Planet carrier with output shaft for an 8:1 gearbox driving a rack, 5,000 a year. The shoulder that the pinion seats against is 0; plus is toward the gears.

- Pinion: bore 20, 40 mm long, 6 mm key, M6 end screw. At peak its teeth, 11 mm ahead of the shoulder at 31.8 mm radius, see 4.4 kN along the rack, 1.7 kN apart and 1.56 kN of thrust, with 140 N m.
- Seal for 25 mm: 3.5 to 10.5 mm.
- Two tapered bearings, bore 25: 13.5 to 28.5 and 33.5 to 48.5 mm, preloaded by a 1 mm shim and a circlip.
- Three planets, 29.9 mm across, 18.2 mm over their washers, centred at 67 mm on a 19.2 mm orbit. Pins 10 x 30 mm.
- The sun, 11.7 mm, enters from the motor side to 57.5 mm; its 21 mm hub to 81 mm.
- The casing leaves 65 mm across, from 49.5 to 87.5 mm.

Joining a shaft to a cage would put a joint where 140 N m and the bending meet, so both are one 42CrMo4 forging, tempered, turned and milled. At the pinion's shoulder, 84 N m of bending over 785 mm³ is 107 MPa. That corner has a 0.8 mm ground fillet inside the hardened zone.

The cage is 62 mm across. Three windows, 35 x 18.6 mm, let the planets in from outside and leave solid posts between them. A shallow waist with sloped flanks guides the washers in.

The pins press into 9.98 mm holes in the front web and pass freely through 10.01 mm holes in the rear one, so their running surface isn't scraped. A shoulder and one circlip in a 42.5 mm groove keep all three in. A 24 mm bore admits the sun and its hub.

The seal's track is 24.9 mm, under the 25.02 mm bearing seat, so the bearings pass without scoring it.

The part in FreeCAD (millimetres):

```python
"""Carrier. Its axis is Z, plus toward the gears, and the X_ stations lie along it. The pinion's shoulder, the brief's 0, is at z = -148.5."""

import FreeCAD as App
import Part
from FreeCAD import Vector
from math import cos, radians, sin, tan

PRESS = 0.02
PINION_FIT = 0.015  # H6/n5, shrunk on over retaining compound
CONE_FIT = 0.02
TRACK_RELIEF, LEAD_ANGLE, LEAD_START = 0.1, 20, {25: 22.5, 30: 27.3}  # DIN 3760: a seal's track (h11) lies under the bearing's seat, and begins with a cone
PITCH = {3: 0.5, 4: 0.7, 5: 0.8, 6: 1, 8: 1.25}
OUTPUT_BEARING = (25, 47, 15)
OUTPUT_SEAL = (25, 50, 7)
NEEDLES = (10, 13, 16)  # C 7.8 kN
SHIM = (25.1, 35, 1)  # DIN 988
CLIP_25 = (23.9, 30, 1.2)  # DIN 471: groove, outside, thickness
CLIP_40 = (42.5, 34.5, 1.75)
CLIP_PLAY = 0.1
FRAME = 130
KEY_W, KEY_DEPTH = 6, 3.5  # DIN 6885
OUT_D = 20
OUT_L = 39
OUT_FILLET = 0.8
X_INNER_CONE = -100
CUP_GAP = 5
X_OUTER_CONE = X_INNER_CONE - 2 * OUTPUT_BEARING[2] - CUP_GAP
X_OUTPUT_SEAL = X_OUTER_CONE - 3 - OUTPUT_SEAL[2]
X_SNOUT = X_OUTPUT_SEAL - 0.5
MODULE = 0.8
SUN_Z = 12
PLANET_Z = 36
PLANETS = 3
ORBIT = MODULE * (SUN_Z + PLANET_Z) / 2
X_PLANET = -90.5
PLANET_W = 18
THRUST_T = 0.8
THRUST_SUNK = 0.6
END_PLAY = 0.2
WINDOW_W, WINDOW_R, WINDOW_LEAD = 35, 3.2, 1
WINDOW_L = PLANET_W + 2 * (THRUST_T - THRUST_SUNK) + END_PLAY
X_WINDOW = X_PLANET + (PLANET_W - WINDOW_L) / 2
CAGE_D = 62
X_CAGE = -98
X_CAGE_END = -62
X_OUT_SHOULDER = X_SNOUT - 3
X_TIP = X_OUT_SHOULDER - OUT_L
OUT_KEY_L = 32
X_OUT_KEY = X_TIP + 2.5 + OUT_KEY_L / 2


def polar(r, angle):
    return r * cos(radians(angle)), r * sin(radians(angle))


PLANET_ANGLES = [360 * k / PLANETS for k in range(PLANETS)]
PLANET_PINS = [polar(ORBIT, a) for a in PLANET_ANGLES]
AXIS = Vector(0, 0, 1)
DOWN = Vector(0, 0, -1)


def stepped(start, steps, side=1, edge=0.5):
    """Points (radius, z) of a turned surface from its steps (diameter, end): side 1 a shaft, -1 a bore. Outside corners are chamfered."""
    points = []
    for k, (d, end) in enumerate(steps):
        for z, way, other in ((start, 1, k - 1), (end, -1, k + 1)):
            rise = side * (d - steps[other][0]) / 2 if 0 <= other < len(steps) else 1e3
            c = min(edge, 0.6 * rise, 0.4 * (end - start))
            points += [(d / 2 - side * c, z), (d / 2, z + way * c)][::way] if c and rise > TRACK_RELIEF else [(d / 2, z)]
        start = end
    return points


def led_in(points, seal, way):
    """A shaft's points with the cone that opens a lip seal in place of the chamfer of its track; the seal slides on toward way."""
    r, start = (seal[0] - TRACK_RELIEF) / 2, LEAD_START[seal[0]] / 2
    points = points[::way]
    k = next(k for k, p in enumerate(points) if p[0] == r)
    z = points[k - 1][1]
    return (points[:k - 1] + [(start, z), (r, z + way * (r - start) / tan(radians(LEAD_ANGLE)))] + points[k + 1:])[::way]


def section(outside, inside=None):
    """The half section between two lines of points (radius, z), or between one and the axis."""
    inside = inside or [(0, outside[0][1]), (0, outside[-1][1])]
    points = [Vector(r, 0, z) for r, z in outside + inside[::-1]]
    return Part.Face(Part.makePolygon(points + points[:1]))


def turned(half):
    """The solid that a half section sweeps around the axis."""
    return half.revolve(Vector(0, 0, 0), AXIS, 360)


def band(d1, d2, z, width):
    """The half section of a plain ring or groove."""
    return section([(max(d1, d2) / 2, z), (max(d1, d2) / 2, z + width)], [(min(d1, d2) / 2, z), (min(d1, d2) / 2, z + width)])


def around(points):
    """All that lies outside a turned surface."""
    return section([(FRAME, points[0][1]), (FRAME, points[-1][1])], points)


def blind(d, thread):
    """Depth of the tap drill for a full thread of that length."""
    return thread + 3 * PITCH[d]


def bore_of(d, depth, drill=None, drilled=None):
    """A blind hole down from z = 0, with the 140 degree point of its drill; a tapped one shows its major diameter."""
    drill, drilled = drill or d, drilled or depth
    wall = [(d / 2, 0), (d / 2, -depth)] + ([(drill / 2, -depth), (drill / 2, -drilled)] if drilled > depth else [])
    return turned(section(wall, [(0, 0), (0, -drilled - drill / 2 * tan(radians(20)))]))


def tapped(d, thread):
    return bore_of(d, thread, d - PITCH[d], blind(d, thread))


def rims(part, r, z):
    """The round edges of radius r that lie at height z."""
    return [e for e in part.Edges if isinstance(e.Curve, Part.Circle)
            and abs(e.Curve.Radius - r) < 1e-5 and abs(e.CenterOfMass.z - z) < 1e-5]


TIP_THREAD = 14


def keyway(d, z, length, width=KEY_W, depth=KEY_DEPTH):
    """The outline of a keyway, on its floor, on top of a shaft."""
    r, y = width / 2, d / 2 - depth
    low, high = z - length / 2 + r, z + length / 2 - r
    outline = [
        Part.Arc(Vector(-r, y, high), Vector(0, y, high + r), Vector(r, y, high)),
        Part.LineSegment(Vector(r, y, high), Vector(r, y, low)),
        Part.Arc(Vector(r, y, low), Vector(0, y, low - r), Vector(-r, y, low)),
        Part.LineSegment(Vector(-r, y, low), Vector(-r, y, high)),
    ]
    return Part.Face(Part.Wire([c.toShape() for c in outline]))


CARRIER_GROOVE = (CLIP_25[0], X_OUTER_CONE - SHIM[2] - CLIP_25[2], CLIP_25[2] + CLIP_PLAY)  # the preload keeps the circlip on the outer flank
CARRIER_STEPS = [
    (OUT_D + PINION_FIT, X_OUT_SHOULDER),
    (OUTPUT_SEAL[0] - TRACK_RELIEF, CARRIER_GROOVE[1] + CLIP_25[2] / 2),
    (OUTPUT_BEARING[0] + CONE_FIT, X_INNER_CONE),
    (31, X_CAGE),
    (CAGE_D, X_CAGE_END),
]
CARRIER_OUTSIDE = led_in(stepped(X_TIP, CARRIER_STEPS), OUTPUT_SEAL, 1)
CARRIER_FILLETS = {(CARRIER_STEPS[k][0] / 2, CARRIER_STEPS[k][1]): radius for k, radius in ((0, OUT_FILLET), (2, 0.5), (3, 1))}
CAGE_WAIST = [(CAGE_D / 2, X_WINDOW + 0.2 - WINDOW_LEAD), (CAGE_D / 2 - WINDOW_LEAD, X_WINDOW + 0.2)]  # its flanks lead the planets into their windows
CAGE_WAIST += [(r, 2 * X_WINDOW + WINDOW_L - z) for r, z in CAGE_WAIST[::-1]]
CARRIER_BORE_D, CARRIER_BORE_L = 24, X_CAGE_END - X_WINDOW + 2
PIN_HOLE, PIN_L, X_PIN, PIN_VENT = NEEDLES[0] - PRESS, 30, X_CAGE + 2, 5  # the pins stand between a shoulder and a circlip
PIN_GUIDE = NEEDLES[0] + 0.01  # the needles' track slides through the rear web unhurt
PIN_GROOVE = (CLIP_40[0], X_PIN + PIN_L, CLIP_40[2] + CLIP_PLAY)
PIN_RECESS = [(20, PIN_GROOVE[1] - 1)] + stepped(X_PIN, [(40, X_CAGE_END)], -1)[2:]

carrier = turned(section(CARRIER_OUTSIDE))
for (r, z), radius in CARRIER_FILLETS.items():
    carrier = carrier.makeFillet(radius, rims(carrier, r, z))
carrier = carrier.cut(turned(band(FRAME, *CARRIER_GROOVE)))
carrier = carrier.cut(turned(around(CAGE_WAIST)))
carrier = carrier.cut(Part.makeCylinder(CARRIER_BORE_D / 2, CARRIER_BORE_L, Vector(0, 0, X_CAGE_END), DOWN))

window = Part.makeBox(CAGE_D, WINDOW_W, WINDOW_L, Vector(0, -WINDOW_W / 2, X_WINDOW))
window = window.makeFillet(WINDOW_R, [e for e in window.Edges if abs(e.Length - CAGE_D) < 1e-5])
for a in PLANET_ANGLES:
    carrier = carrier.cut(window.rotated(Vector(0, 0, 0), AXIS, a))

carrier = carrier.cut(turned(section(PIN_RECESS)))
carrier = carrier.cut(turned(band(0, *PIN_GROOVE)))
for x, y in PLANET_PINS:
    top = Vector(x, y, X_CAGE_END)
    carrier = carrier.cut(Part.makeCylinder(PIN_VENT / 2, X_CAGE_END - X_CAGE + 1, top, DOWN))
    carrier = carrier.cut(Part.makeCylinder(PIN_HOLE / 2, X_CAGE_END - X_PIN, top, DOWN))
    carrier = carrier.cut(Part.makeCylinder(PIN_GUIDE / 2, X_CAGE_END - X_PLANET, top, DOWN))

carrier = carrier.cut(keyway(OUT_D, X_OUT_KEY, OUT_KEY_L).extrude(Vector(0, KEY_W, 0)))
tip = App.Placement(Vector(0, 0, X_TIP), App.Rotation(Vector(1, 0, 0), 180))
carrier = carrier.cut(tapped(6, TIP_THREAD).transformed(tip.toMatrix()))

result = carrier.removeSplitter()
Part.show(result)
```
